A pinion drives this sliding part against adjustable stops, which end a 180° swing. Distances are from the pinion's axis.

- Pinion: module 0.6, 20 teeth, 20°; rack reference line at 6.3 mm
- Guide: T-shaped channel, 8.6 mm wide from 4.2 mm outward, widening to 11 mm between 12.5 and 15 mm, closed by a cover at 15 mm
- Travel: ±9.42 mm
- Stops at 8.5 mm, 6.5 mm across; at full swing their tips stand 30.25 mm left and 24.6 mm right of the pinion
- For small swings the stops sit in the cover instead, at 23.5 mm, and reach the part through a pocket 35 mm long, 8.6 mm wide and 12.6 mm deep
- Blow at a stop: 515 N
- Greased; 1,000 a year

The stops stand 54.85 mm apart and the travel is 18.85 mm, so the rack is 36 mm long. It strikes with its ends, and 18 tooth gaps keep the pinion in mesh throughout.

The blow lands on teeth and end faces, so it is 16MnCr5: milled from flat bar, teeth cut, case-hardened, and ground where it slides and strikes.

A flange 10.9 × 2.4 mm runs in the guide with 0.1 mm of play each way. The toothed web is 6 mm wide and stands clear of the channel's walls.

For small swings a lug 7.5 mm long and 6 mm wide stands 11.5 mm out of the back, past the stops' axis. At its root the blow bends it with 515 × 8.55/56.25 = 78 MPa. Its sides stay 1.3 mm off the pocket. Radii of 0.5 mm ease the inner corners, and chamfers on the back's leading edges let it slide over the cover.

The part in build123d (millimetres):

```python
"""Stop rack. Lies along x, with its teeth toward +y.

Its origin is at mid-length on the reference line, 6.3 mm from the pinion's axis.
FRONT, the cover's seat, counts from that axis.
"""

from math import pi, radians, tan
from build123d import *

FRONT = -15
EDGE = 0.3
GUIDE_W, GUIDE_DEPTH = 11, 2.5
MODULE = 0.6
TEETH = 20
PRESSURE_ANGLE = 20
SHIFT = 0.5
PITCH_R, TOOTH_PITCH = MODULE * TEETH / 2, pi * MODULE
RACK_LINE = PITCH_R + SHIFT * MODULE  # from the pinion's axis to the rack's reference line
FACE_W = 6  # width of the toothed web and of the lug
CORNER_R = 0.5  # milled inside corners
RACK_L, RACK_GAPS = 36, 18
RACK_PLAY = 0.1  # in the width and in the depth of its guide
RACK_FLANGE_W, RACK_FLANGE_T = GUIDE_W - RACK_PLAY, GUIDE_DEPTH - RACK_PLAY
RACK_BACK = FRONT + RACK_LINE + RACK_PLAY / 2
LUG_L, LUG_H = 7.5, 11.5  # meets the stop screws when they sit in the cover


def rack_gaps(count, pitch_y, way):
    """The spaces between rack teeth that point along way * y, centred on x = 0."""
    slope = tan(radians(PRESSURE_ANGLE))
    levels = (-1.25 * MODULE, 1.1 * MODULE)
    right = [(TOOTH_PITCH / 4 + h * slope, pitch_y + way * h) for h in levels]
    corners = right + [(-x, y) for x, y in reversed(right)]
    with BuildSketch() as gaps:
        with GridLocations(TOOTH_PITCH, 0, count, 1):
            Polygon(*corners[::way], align=None)
    return gaps.sketch


behind = (Align.CENTER, Align.MIN, Align.CENTER)
with BuildPart() as part:
    with Locations((0, RACK_BACK, 0)):
        Box(RACK_L, RACK_FLANGE_T, RACK_FLANGE_W, align=behind)
        Box(RACK_L, MODULE - RACK_BACK, FACE_W, align=behind)
    with Locations((0, RACK_BACK - LUG_H, 0)):
        Box(LUG_L, LUG_H, FACE_W, align=behind)
    roots = part.edges().filter_by_position(Axis.Y, RACK_BACK - 0.1, RACK_BACK + RACK_FLANGE_T + 0.1)
    fillet([e for e in roots if abs(e.center().X) < RACK_L / 2 - 1 and abs(e.center().Z) < FACE_W / 2 + 0.1], CORNER_R)
    # The back slides on the cover: its leading edges are chamfered
    chamfer([e for e in part.edges().filter_by(Axis.Z) if abs(e.center().X) > RACK_L / 2 - 0.1 and e.center().Y < RACK_BACK + 0.1], EDGE)
    extrude(rack_gaps(RACK_GAPS, 0, 1), amount=FACE_W, both=True, mode=Mode.SUBTRACT)

result = part.part
```
